Please design the wall between the battery bay and a drive bay in our robot's welded hull. Measure from the floor's top face on the centre line. The side walls are at ±174 mm, and the floor and side walls meet in weld beads up to 8 mm. The top edge, at 333.5 mm, carries the hatch's seal.

On the drive side a deck bar, 25 x 8 mm, is welded across the full width with its underside at 295. It brings down 370 N in a 3 g shock, through screws 15 mm out from the wall. Two servo drivers of 240 g sit on that side at ±126, height 154, each on four M4 screws at 56 x 92 mm; nobody can reach behind them. Three M32 sockets with 36 mm nuts sit at −126, −48 and +126, height 272. Air from a 60 mm fan must pass through. Splashes may get in. 300 a year.

The wall must close the bay, carry the deck bar and still let leads and air through. I cut it flat from 3 mm 5052, which welds to the hull and is coated with it. It needs no bends: floor, walls and deck bar stiffen every side.

The blank is 348 x 333.5 mm, with 10 mm cut off both lower corners to clear the weld beads. The socket holes are 32.3 mm. Between them, at the same height, are two 56 x 36 mm air windows with 8 mm corners. Together they open about 3,900 mm², more than the fan's 57 mm bore, and they end 5 mm below the deck bar.

Across this row 139 mm of metal is left, so the shock presses it with 370 / (139 x 3) = 0.9 MPa. The screws' lever, 16.5 mm to the middle of the sheet, bends it far more: 370 x 16.5 = 6,100 N mm on 139 x 3² / 6 = 209 mm³ is 29 MPa, even if the bar's welded ends take none of it. Softened by welding, 5052 yields at about 65 MPa, so it holds. Eight 5.4 mm holes take M4 clinch nuts, since the drivers' screws can't be held from behind.

The model, in CadQuery:

```python
"""Bulkhead. Heights (z) count from the ground, and the floor's top face is z = 108; the drive side looks toward +x."""

import cadquery as cq

CLINCH = {4: (5.4, 7.9, 2), 5: (6.4, 8.7, 2), 6: (8.7, 11, 4)}  # shank, body, height


def grid(xs, ys):
    return [(x, y) for x in xs for y in ys]


def both(v, about=0):
    return (about - v, about + v)


HALF_W = 178
BELLY = 105
FLOOR_T = 3
HULL_T = 4
FLOOR_Z = BELLY + FLOOR_T
INSIDE_W = HALF_W - HULL_T
SHEET_T = 3
BULKHEAD_X = 112
COAMING_Z = 441.5
PORT_Y, HARNESS_Y, PORT_Z = 126, -48, 380  # the three sockets: one for each driver, one for all other leads
BULKHEAD_PORTS = grid((-PORT_Y, HARNESS_Y, PORT_Y), [PORT_Z])
TRAY_SOCKET = (32, 10, 3)
AIR_WINDOW, AIR_WINDOWS_Y = (56, 36), (8, 72)  # in the bulkheads, between the sockets
DRIVER_Y, DRIVER_Z, DRIVER_HOLES = PORT_Y, 262, grid(both(28), both(46))

DRIVER_SCREWS = [(y + u, DRIVER_Z + v) for y in both(DRIVER_Y) for u, v in DRIVER_HOLES]


def make_bulkhead():
    corner = 10  # the lower corners clear the floor's weld
    half = [(INSIDE_W - corner, FLOOR_Z), (INSIDE_W, FLOOR_Z + corner), (INSIDE_W, COAMING_Z)]
    sheet = (
        cq.Workplane("YZ", origin=(BULKHEAD_X, 0, 0))
        .polyline(half + [(-y, z) for y, z in half[::-1]])
        .close()
        .pushPoints(BULKHEAD_PORTS)
        .circle((TRAY_SOCKET[0] + 0.3) / 2)
        .pushPoints(DRIVER_SCREWS)
        .circle(CLINCH[4][0] / 2)
        .extrude(SHEET_T)
    )
    windows = (
        cq.Workplane("YZ", origin=(BULKHEAD_X, 0, 0))
        .pushPoints(grid(AIR_WINDOWS_Y, [PORT_Z]))
        .rect(*AIR_WINDOW)
        .extrude(SHEET_T)
        .edges("|X")
        .fillet(8)
    )
    return sheet.cut(windows)


result = make_bulkhead()
```
